Body of a guided pneumatic cylinder; it holds the pressure and both guides. Datum: bore axis and front end, x across the short side, y along the long side.
- Piston for a 63 mm bore, 30 mm long over its buffers, stroke 80 mm. Cover spigots reach 15 mm in from each end.
- Guide bushes, 30 mm outside, two on each axis at (7, ±62.5); up to 259 N sideways each.
- Each cover: M8 screws at (29.5, −54) and (−15, 71), reaching 16.5 mm in; one 5 mm dowel, at (24, 40) in front and (24, −40) behind.
- Machine on the +x side: M10 on 80 × 80 mm with 12 mm centring sleeves. From −x, M8 bolts right through the same places. On the +y side, M8 on 60 × 80 mm.
- Slot-8 magnetic switches on the broad sides; M8 slot nuts on −x at y = 53.
- 10 bar, proof 15 bar; 0 to 60 °C.
- Section within 90 × 180 mm. 1,500 a year.

The length follows from the stack: 80 + 30 + 2 × 15 = 140 mm. Slots, T-slot and hollows all run lengthwise, so at 1,500 a year I extrude the section in 6063-T6 and saw it. Only bores, faces and holes remain to be machined, and then it is anodised.

The section is 78 × 162 mm. Walls of 4.5 mm part the cylinder and the guide bores from the chambers, which keep the metal even for the die. The thinnest wall under pressure is about 3 mm, between bore and switch slot: 1.5 × 31.5 / 3 = 16 N/mm² at proof.

Both 30 mm guide bores run right through, parallel to the cylinder and cut in the same set-up. The cylinder's mouths have a 30° lead-in for the piston seals.

The side holes serve both mountings. Behind 12 mm sleeve seats on the +x side they are M10 to a depth of 20 mm, then 8.5 mm right through, which clears an M8 bolt. Counterbores of 14 × 8.5 mm on the other side sink its head.

CAD program (CadQuery, mm):

```python
"""Housing."""

import math
import cadquery as cq

M8 = dict(d=8, pitch=1.25, core=6.8)
M10 = dict(d=10, pitch=1.5, core=8.5)
DRILL_POINT = 140
EDGE = 0.4  # edge break
LEAD_IN = 0.5
SEAL_LEAD_ANGLE = 30  # where a seal enters
BORE_LEAD_IN = 1
REAM_STOCK, PILOT_BEYOND = 0.2, 1
BORE = 63
WIDTH, LENGTH = 78, 162
HOUSING_H = 140
ROD_X = 7
ROD_PITCH = 125
ROD_XY = [(ROD_X, -ROD_PITCH / 2), (ROD_X, ROD_PITCH / 2)]
BUSH_D = 30
HOUSING_R = 1
RECESS_W = 40
RECESS_DEPTH = 7
FLUTE = 1.5  # the land between the switch slots lies below the sides
SLOT_Y, SLOT_MOUTH, SLOT_W, SLOT_LIP = 15.75, 5.2, 6.6, 1.2  # slot 8 for proximity switches
NOTCH_Y, NOTCH_W, NOTCH_DEPTH = 53, 13, 21
T_SLOT_MOUTH, T_SLOT_LIP = 8.4, 10.5  # for M8 slot nuts 12 wide; their room lies below the counterbores
PROFILE_R = 0.5
WALL, CHAMBER_R = 4.5, 2  # hollow chambers of the extrusion
BORE_CHAMBER_Y = (23.5, 31)
GUIDE_CHAMBER_Y, GUIDE_CHAMBER_END = 49, 61
CORNER_POST = (15, 17)
SEAT_D, SEAT_DEPTH = 12, 2.6  # 12 H7, for the centring sleeves that go in with the mounting bolts
SIDE_PITCH, SIDE_THREAD = 80, 20  # square pattern through the broad sides
SIDE_COUNTERBORE, SIDE_COUNTERBORE_DEPTH = 14, 8.5  # for ISO 4762 M8 heads
EDGE_PITCH, EDGE_THREAD = 60, 12  # far narrow side
SIDE_Z = [(HOUSING_H - SIDE_PITCH) / 2, (HOUSING_H + SIDE_PITCH) / 2]
SIDE_YZ = [(y, z) for z in SIDE_Z for y in (-SIDE_PITCH / 2, SIDE_PITCH / 2)]
EDGE_XZ = [(x, z) for z in SIDE_Z for x in (-EDGE_PITCH / 2, EDGE_PITCH / 2)]
RUN_OUT = 4  # drilled beyond a blind thread
SCREW_XY = [(29.5, -54), (-15, 71)]
SCREW_THREAD = 20
DOWEL_XY = {-1: (24, 40), 1: (24, -40)}  # front, rear
DOWEL_D = 5
DOWEL_DEPTH = 7
DOWEL_PRESS = 0.03


def grid(pitch):
    """The four corners of a centred hole pattern."""
    return [(sx * pitch[0] / 2, sy * pitch[1] / 2) for sx, sy in ((-1, -1), (1, -1), (1, 1), (-1, 1))]


def facing(point, normal):
    """A place on a face, with z out of the metal."""
    return cq.Plane(origin=point, normal=normal).location


def ramp(across, angle=SEAL_LEAD_ANGLE):
    """Length of a seal's lead-in."""
    return across / math.tan(math.radians(angle))


def tip(d):
    """Length of a drill's point."""
    return d / 2 / math.tan(math.radians(DRILL_POINT / 2))


def hole(places, *steps, mouth=0.0, pointed=False, for_seal=False):
    """The room of a hole of (diameter, depth) steps at each place, with a chamfered mouth."""
    top = ramp(mouth) if for_seal else mouth
    points = [(0, 0)] + ([(steps[0][0] / 2 + mouth, 0)] if mouth else [])
    for d, depth in steps:
        points += [(d / 2, -top), (d / 2, -depth)]
        top = depth
    points.append((0, -top - (tip(steps[-1][0]) if pointed else 0)))
    room = cq.Workplane("XZ").polyline(points).close().revolve(360, (0, 0, 0), (0, 1, 0)).val()
    return cq.Compound.makeCompound([room.moved(place) for place in places])


def tapped(places, thread, depth):
    return hole(places, (thread["d"], depth), (thread["core"], depth + RUN_OUT), mouth=LEAD_IN, pointed=True)


def pilot(d):
    """The stock drill that goes before a reamer."""
    return round(20 * (d - REAM_STOCK)) / 20


def reamed(places, d, depth, mouth=EDGE):
    return hole(places, (d, depth), (pilot(d), depth + PILOT_BEYOND), mouth=mouth, pointed=True)


def housing_body():
    flutes = (
        cq.Workplane("XY")
        .polyline([
            (WIDTH / 2, -RECESS_W / 2 - FLUTE),
            (WIDTH / 2, RECESS_W / 2 + FLUTE),
            (WIDTH / 2 - FLUTE, RECESS_W / 2),
            (WIDTH / 2 - FLUTE, -RECESS_W / 2),
        ])
        .close()
        .extrude(HOUSING_H)
        .mirror("YZ", union=True)
    )
    return (
        cq.Workplane("XY")
        .rect(WIDTH, LENGTH)
        .extrude(HOUSING_H)
        .edges("|Z")
        .fillet(HOUSING_R)
        .cut(flutes)
        .faces("|Z")
        .edges()
        .chamfer(EDGE)
    )


def housing_slots():
    """Four switch slots, and the T-slot for M8 slot nuts."""
    floor, lip = WIDTH / 2 - RECESS_DEPTH, WIDTH / 2 - FLUTE - SLOT_LIP
    return (
        cq.Sketch()
        .push(grid((floor + lip, 2 * SLOT_Y)))
        .rect(lip - floor, SLOT_W)
        .reset()
        .vertices()
        .fillet(PROFILE_R)
        .reset()
        .push(grid((WIDTH, 2 * SLOT_Y)))
        .rect(RECESS_DEPTH, SLOT_MOUTH)
        .reset()
        .push([(-WIDTH / 2, NOTCH_Y)])
        .slot(2 * NOTCH_DEPTH - NOTCH_W, NOTCH_W)
        .rect(2 * T_SLOT_LIP, NOTCH_W, mode="s")
        .rect(2 * T_SLOT_LIP, T_SLOT_MOUTH)
        .reset()
        .clean()
    )


def housing_chambers():
    """The hollows that keep the extrusion's walls even."""
    inner_x, inner_y = WIDTH / 2 - WALL, LENGTH / 2 - WALL
    return (
        cq.Sketch()
        .push([(0, sum(BORE_CHAMBER_Y) / 2), (0, -sum(BORE_CHAMBER_Y) / 2)])
        .rect(2 * inner_x, BORE_CHAMBER_Y[1] - BORE_CHAMBER_Y[0])
        .reset()
        .push([((ROD_X - inner_x) / 2, -(inner_y + GUIDE_CHAMBER_Y) / 2)])
        .rect(inner_x + ROD_X, inner_y - GUIDE_CHAMBER_Y)
        .reset()
        .push([((ROD_X + inner_x) / 2, (GUIDE_CHAMBER_Y + GUIDE_CHAMBER_END) / 2)])
        .rect(inner_x - ROD_X, GUIDE_CHAMBER_END - GUIDE_CHAMBER_Y)
        .reset()
        .push([((CORNER_POST[0] - WIDTH) / 2, (CORNER_POST[1] - LENGTH) / 2)])
        .rect(*CORNER_POST, mode="s")
        .reset()
        .push([(0, 0)])
        .circle(BORE / 2 + WALL, mode="s")
        .reset()
        .push(ROD_XY)
        .circle(BUSH_D / 2 + WALL, mode="s")
        .reset()
        .vertices()
        .fillet(CHAMBER_R)
        .reset()
    )


housing = (
    housing_body()
    .cut(cq.Workplane("XY").placeSketch(housing_slots()).extrude(HOUSING_H))
    .cut(cq.Workplane("XY").placeSketch(housing_chambers()).extrude(HOUSING_H))
)
for z, way in ((0, -1), (HOUSING_H, 1)):
    bore = [facing((0, 0, z), (0, 0, way))]
    rods = [facing((*xy, z), (0, 0, way)) for xy in ROD_XY]
    screws = [facing((*xy, z), (0, 0, way)) for xy in SCREW_XY]
    dowel = [facing((*DOWEL_XY[way], z), (0, 0, way))]
    housing = (
        housing
        .cut(hole(bore, (BORE, HOUSING_H / 2), mouth=BORE_LEAD_IN, for_seal=True))
        .cut(hole(rods, (BUSH_D, HOUSING_H / 2), mouth=LEAD_IN))
        .cut(tapped(screws, M8, SCREW_THREAD))
        .cut(reamed(dowel, DOWEL_D - DOWEL_PRESS, DOWEL_DEPTH))
    )
# Mounting holes in the base, +x: M10 screws from below, or M8 bolts right through with their heads sunk
base = [facing((WIDTH / 2, *yz), (1, 0, 0)) for yz in SIDE_YZ]
heads = [facing((-WIDTH / 2, *yz), (-1, 0, 0)) for yz in SIDE_YZ]
narrow_side = [facing((x, LENGTH / 2, z), (0, 1, 0)) for x, z in EDGE_XZ]
housing = (
    housing
    .cut(hole(base, (SEAT_D, SEAT_DEPTH), (M10["d"], SIDE_THREAD), (M10["core"], WIDTH), mouth=EDGE))
    .cut(hole(heads, (SIDE_COUNTERBORE, SIDE_COUNTERBORE_DEPTH), mouth=EDGE))
    .cut(tapped(narrow_side, M8, EDGE_THREAD))
)

result = housing
```
